This shaft joins a planetary reducer to the swinging arm of a picking robot. Stations in mm from the arm's middle plane.
- Arm: clamps at 20.15 through a friction shim 37 across; pilot bore 14, 4.5 deep. Seven M6 on a 28 circle at 0, 45, 135, 180, 225, 270 and 315°, and a 6 mm dowel at 90°.
- Two lip seals for a 40 mm shaft, from 22.5 to 36.5, pushed on from the arm's end.
- Crossed roller bearing 50 × 80 × 13, from 47 to 60. Its inner ring is clamped by an M48 × 1 nut, 6 long, and needs a shoulder of 58.
- Reducer carrier: face at 69, 71 across, recess 40 × 3, twelve M5 threads on a 60 circle.
- Torque: 300 N m at peak, 465 when the arm hits its stop.
- Grease inside, wash water outside.
- 600 a year.

The diameters rise from the arm's end to a collar at the reducer, so seals, nut and bearing slide on from one side. The shaft is turned from quenched and tempered 42CrMo4. This steel rusts, and wash water reaches it as far as the outer lip: bare, it would soon spoil that lip. Taper and seal track are therefore ground 0.04 mm under size, and 20 µm of chemical nickel brings them to the size drawn. The end face stays bare for the friction shim. At the 37 mm end, weakened by eight holes, 465 N m gives about 62 MPa of torsion.

The 40 mm seal track is induction hardened and ground so that the lips do not wear a groove. A taper from 37 to 40 leads them on. The bearing seat is ground with it, and relief grooves behind the track and the thread give wheel and threading tool room to run out. The bearing seat has one at its shoulder too, 1.5 mm wide and 0.3 mm deep, from 58.5 to 60; without it the wheel could not clear the corner.

Behind the bearing stands a 71 mm collar. Twelve M5 screws clamp it to the carrier: 12 × 11 kN × 0.15 × 30 mm = 590 N m by friction. Their heads sink into 9 mm counterbores that leave 3.7 mm of grip, so they lie behind the bearing and must be fitted before it.

CAD program (FreeCAD, mm):

```python
"""Output shaft."""

from math import cos, radians, sin

import FreeCAD as App
import Part
from FreeCAD import Vector

SLIP = 0.04
SEAL_D = 40  # track and taper are drawn at finished size, with 0.02 of chemical nickel on them
SEAL_LEAD = (37, 4)
MAIN_BEARING, MAIN_AT, MAIN_SHOULDERS = (50, 80, 13), 47, (58, 73)
NUT_THREAD = 48
NUT_T = 6
COLLAR_D = 71
COLLAR_PCD = 60
COLLAR_GRIP = 3.7
CARRIER_AT = 69
CARRIER_PILOT = (40, 2.5)
MAIN_END = MAIN_AT + MAIN_BEARING[2]
HUB_W = 40
HUB_PCD = 28
HUB_PILOT = 14
SHIM_T = 0.15
SHAFT_FACE = HUB_W / 2 + SHIM_T
CLEAR = {3: 3.4, 4: 4.5, 5: 5.5, 6: 6.6, 8: 9, 10: 11}
HEAD = {3: 5.5, 4: 7, 5: 8.5, 6: 10, 8: 13, 10: 16}


def polar(r, angle):
    return r * cos(radians(angle)), r * sin(radians(angle))


def ring_of(pcd, count, start=0):
    """Places on a bolt circle."""
    return [polar(pcd / 2, start + 360 * k / count) for k in range(count)]


COLLAR_SCREWS = ring_of(COLLAR_PCD, 12)
HUB_SCREWS = [polar(HUB_PCD / 2, a) for a in (0, 45, 135, 180, 225, 270, 315)]
HUB_DOWELS = ring_of(HUB_PCD, 1, 90)


def stepped(start, *steps, edge=0.5):
    """A turned contour as (diameter, station) points: steps of (diameter, end station), with every standing corner chamfered."""
    points = []
    for k, (d, end) in enumerate(steps):
        rises = [max((d - steps[j][0]) / 2, 0) if 0 <= j < len(steps) else edge for j in (k - 1, k + 1)]
        first, last = [rise if rise < edge + 0.2 else edge for rise in rises]
        points += [(d - 2 * first, start), (d, start + first), (d, end - last), (d - 2 * last, end)]
        start = end
    return list(dict.fromkeys((round(d, 4), round(z, 4)) for d, z in points))


OUTPUT_SHAFT = [*stepped(HUB_W / 2 - 4, (HUB_PILOT - SLIP, SHAFT_FACE), (SEAL_D, MAIN_AT))[:3], (SEAL_LEAD[0], SHAFT_FACE),
                *stepped(HUB_W / 2 + SEAL_LEAD[1] - 0.5, (SEAL_D, MAIN_AT - NUT_T), (NUT_THREAD, MAIN_AT + 0.3), (MAIN_BEARING[0] + 0.01, MAIN_END), (MAIN_SHOULDERS[0], MAIN_END + 1),
                         (COLLAR_D, CARRIER_AT), (CARRIER_PILOT[0] - 0.02, CARRIER_AT + CARRIER_PILOT[1]))[1:]]
SHAFT_RELIEFS = ((SEAL_D, SEAL_D - 0.6, MAIN_AT - NUT_T), (NUT_THREAD, NUT_THREAD - 1.5, MAIN_AT + 0.3),
                 (MAIN_BEARING[0], MAIN_BEARING[0] - 0.6, MAIN_END))  # from, down to and shoulder; for wheel and threading tool
RELIEF_W = 1.5


def drilled(places, d, start, end):
    """Plain holes or threads along Z, to be taken from a piece."""
    return [Part.makeCylinder(d / 2, end - start, Vector(x, y, start)) for x, y in places]


def section(outside):
    """Half the section of a turned piece, from its contour."""
    points = [Vector(d / 2, 0, z) for d, z in [*outside, (0, outside[-1][1]), (0, outside[0][1])]]
    return Part.Face(Part.makePolygon(points + points[:1]))


def ring(outer, inner, start, end):
    """A plain ring."""
    base = Vector(0, 0, start)
    return Part.makeCylinder(outer / 2, end - start, base).cut(Part.makeCylinder(inner / 2, end - start, base))


shaft = section(OUTPUT_SHAFT).revolve(Vector(0, 0, 0), Vector(0, 0, 1), 360)
for d, floor, shoulder in SHAFT_RELIEFS:
    shaft = shaft.cut(ring(d + 0.5, floor, shoulder - RELIEF_W, shoulder))
shaft = shaft.cut([*drilled(HUB_SCREWS, 6, SHAFT_FACE, SHAFT_FACE + 11), *drilled(HUB_DOWELS, 6.02, SHAFT_FACE, SHAFT_FACE + 11),
                   *drilled(COLLAR_SCREWS, CLEAR[5], MAIN_END, CARRIER_AT)])
shaft = shaft.cut(drilled(COLLAR_SCREWS, HEAD[5] + 0.5, MAIN_END, CARRIER_AT - COLLAR_GRIP))

result = shaft.removeSplitter()
Part.show(result)
```
